A hollow shaft links motor, gear and brake in a robot's large joints. It turns at up to 2,400 rpm round a cable tube, 22 mm across, that it mustn't touch.

Places along it, from the gear's end, in mm:

- 0 to 13.5: wave generator, bore 28, pressed on.
- 14 to 18: lip seal for a 30 shaft, which keeps grease from the motor.
- 19 to 26 and 58 to 65: ball bearings 30 × 42 × 7. Their inner rings may stand against no more than 33.6.
- 28 to 51: motor rotor, bore 51, bonded on from the rear.
- 68 to 81: brake disc, bore 29, with two flats 27.6 apart. It must float lengthwise.
- 83.3 to 85.5: encoder ring, bore 27.5, bonded at a gauged position.

Torque is 4 N m at most. The gear thrusts with up to 330 N either way. Two per robot, 120 a year.

Torque is small; true running and a good seal track decide the design. I turn the shaft from 42CrMo4, which can be hardened and ground where seal and bearings run.

The bore is 23.5 mm and leaves 0.75 all round the cable tube. Outside, the seats step down from the middle toward both ends: 30.01 for the bearings, 29.95 for the seal and 28.03 for the wave generator in front, 28.94 and 27.46 behind. Each part slides freely over the seats that come before its own. With a seal track of 30.01, the front bearing would be pressed across it and could score it, and then the seal would leak. So the track is 0.05 under the bearing's bore from 13.5 to 18.5, and rises from there to 30.01 at 19, where the bearing begins.

The seal's lip would also catch on the step at 13.5, which is nearly 1 mm high with its edge broken by only 0.2. So I have it fitted over a thin sleeve with a tapered nose, 28.1 inside and 29.9 outside, slipped on the wave generator's seat. The front bearing passes over the sleeve too, and the sleeve comes off before the wave generator goes on.

The middle is a hub of 50.94 for the rotor. A collar, 53 across and 1.3 thick, stops the rotor at the gear's end. Shoulders of 33.6 take the gear's thrust through the bearings.

Two flats, 0.7 deep, drive the brake disc and let it float. The encoder's seat begins 0.5 before the ring, which leaves room to set it to the gauge.

The part in FreeCAD (millimetres):

```python
"""Large rotor shaft. z = 0 is the gear's end, and the shaft runs from there toward -z. Rotor and encoder ring are bonded, the ring to a gauge, and the brake disc floats on two flats. The wave generator is pressed on while the other end can be backed up."""

import FreeCAD as App
import Part
from FreeCAD import Vector

EDGE = 0.3
LEAD = 0.5
SLIP = 0.04
BOND = 0.06
TRACK_EASE = 0.05  # on the diameter: the seal's track is so much under the front bearing's bore, which slides across it
SHIELD = 4
HUB_PRESS, SETTING = 0.03, 0.5  # under the wave generator; room to set the encoders' rings
BRAKE_FLAT, BRAKE_PLAY = 0.7, 0.06  # depth of the shaft's two flats, and the brake disc's play on them
ENCODER_H = 5

spline_w = 14
stack = 23  # frameless motor
winding = 5.5
rotor_bore = 51
tube_d = 22  # cable tube
shaft_d = 30  # rotor bearings and shaft seal
ball_d = 42
ball_w = 7
brake_l = 16

shield_z = -spline_w - SHIELD
front_ball = shield_z - 1 - ball_w
stack_z = front_ball - 2 - stack
wall_z = stack_z - winding - 1.5
rear_ball = wall_z - ball_w
back = rear_ball - 2
brake_z = back - brake_l
tail = brake_z - ENCODER_H
wave_bore = shaft_d - 2
brake_bore = shaft_d - 1
magnet_bore = shaft_d - 2.5


def corners(rows):
    """A turned outline as (radius, 0, z), from rows of (diameter, z) or (diameter, z, chamfer)."""
    plain, out = [Vector(row[0] / 2, 0, row[1]) for row in rows], []
    for k, row in enumerate(rows):
        here = plain[k]
        if len(row) == 2:
            out.append(here)
            continue
        for other in (plain[k - 1], plain[(k + 1) % len(rows)]):
            share = row[2] / (other - here).Length
            out.append(here + (other - here) * share)
    return out


bore_d, seat, hub = tube_d + 1.5, shaft_d + 0.01, rotor_bore - BOND
shoulder = shaft_d + 0.3 * (ball_d - shaft_d)  # what a rotor bearing's inner ring may stand against
collar, end, wave, magnet = stack_z + stack, tail + 2.5, wave_bore + HUB_PRESS, magnet_bore - SLIP
track, ball_top = shaft_d - TRACK_EASE, front_ball + ball_w  # the seal's lip passes the step before its track on a sleeve
magnet_shoulder = brake_z - 0.3 + SETTING
flat_y = (brake_bore - BRAKE_PLAY) / 2 - BRAKE_FLAT  # from the axis to a flat of the brake's seat

rotor_shaft_rows = [
    (bore_d, 0, EDGE), (wave, 0, EDGE), (wave, -spline_w + 0.5), (track, -spline_w + 0.5, 0.2), (track, ball_top + 0.5), (seat, ball_top), (seat, front_ball), (shoulder, front_ball), (shoulder, collar + 1.3),
    (rotor_bore + 2, collar + 1.3), (rotor_bore + 2, collar), (hub, collar), (hub, stack_z, LEAD), (shoulder, stack_z), (shoulder, wall_z), (seat, wall_z), (seat, back - 0.5, 0.2),
    (brake_bore - BRAKE_PLAY, back - 0.5), (brake_bore - BRAKE_PLAY, magnet_shoulder, 0.2), (magnet, magnet_shoulder), (magnet, end, EDGE), (bore_d, end, 0.2)]

points = corners(rotor_shaft_rows)
outline = Part.Face(Part.makePolygon(points + [points[0]]))
shaft = outline.revolve(Vector(0, 0, 0), Vector(0, 0, 1), 360)

flats = [Part.makeBox(shaft_d, 5, brake_l, Vector(-shaft_d / 2, y, back - 0.5 - brake_l)) for y in (flat_y, -flat_y - 5)]
shaft = shaft.cut(flats).removeSplitter()

result = shaft
Part.show(result)
```
